Please design the upright housing for the two bearings of a conveyor's chain wheel. Heights are from the top of the block in which it stands.

- The block has a 60 mm bore, 50 deep. A gearmotor may sit right under it.
- Above the block comes a floor with a 72 mm opening.
- Both bearings are sealed 6005, 25 x 47 x 12. The lower lies from -43 to -31 and must hold the shaft in height. The upper lies from 110 to 122 and must take its height from the shaft.
- Between them the shaft is 30 thick. It goes in from above.
- The wheel's hub, 70 across, starts at 125.
- At starting the chain pulls the wheel sideways with 905 N at a height of 149. The upper bearing then carries 905 x 186 / 153 = 1,100 N.

Water from hosing reaches it. Two per machine make 120 a year.

Two bearings 153 apart must share one axis, so the tower is a turned part. Thick 6061 tube saves most of the boring. The spigot and the lower seat are cut in one chucking, and the upper seat while the piece is held on that spigot.

The spigot measures 59.95, which leaves room for retaining compound in the block's bore. It ends 0.5 above the block's underside, clear of the motor. Above it a 70 mm body forms the shoulder that sets the height, with 1 mm all round in the floor's opening. It stops at 122, 3 below the wheel.

The 40 mm bore clears the shaft by 5 and leaves a shoulder at each bearing. Below, shoulder and circlip groove fix the outer ring. Above, the seat is 1 mm deeper than the bearing, so the shaft's shoulder sets its height and not the tower's.

The upper bearing bends the spigot's root with 1,100 x 0.116 = 128 N m. On 60 outside and 40 inside that is 7.5 MPa.

The model, in CadQuery:

```python
"""Bearing tower. Stands in the block on its shoulder, set with retaining compound. The lower bearing locates the shaft."""

import cadquery as cq

CIRCLIPS = {20: (19, 1.3, 1.2, 2.6, 4, 3.6), 25: (23.9, 1.3, 1.2, 3, 4.4, 4.2), 47: (49.5, 1.85, 1.75, 4.4, 6.4, 7.3)}

BLOCK_H = 50
BEARING, BEARING_ZS = (25, 47, 12), (110, -43)  # 6005; the upper one lies right under the wheel, and bears 1.2 times the chain's pull
TOWER_D, TOWER_SPIGOT, TOWER_TOP = 70, 60, BEARING_ZS[0] + BEARING[2]
HOUSING_SEAT = BEARING[1] - 0.02
HOUSING_LIP = 40

low, spigot = 0.5 - BLOCK_H, TOWER_SPIGOT / 2 - 0.025
groove, wide = CIRCLIPS[BEARING[1]][:2]

tower = (
    cq.Workplane("XY", origin=(0, 0, low))
    .circle(spigot)
    .extrude(-low)
    .faces("<Z")
    .edges()
    .chamfer(1)
    .union(cq.Workplane("XY").circle(TOWER_D / 2).extrude(TOWER_TOP))
)

# housing seats 6005
tower = (
    tower.faces(">Z")
    .workplane(origin=(0, 0, 0))
    .cboreHole(HOUSING_LIP, HOUSING_SEAT, BEARING[2] + 1)
    .faces("<Z")
    .workplane(origin=(0, 0, 0))
    .hole(HOUSING_SEAT, BEARING_ZS[1] + BEARING[2] - low)
)

# circlip groove under the lower bearing
tower = tower.cut(
    cq.Workplane("XY", origin=(0, 0, BEARING_ZS[1] - wide)).circle(groove / 2).extrude(wide)
)

result = tower
```
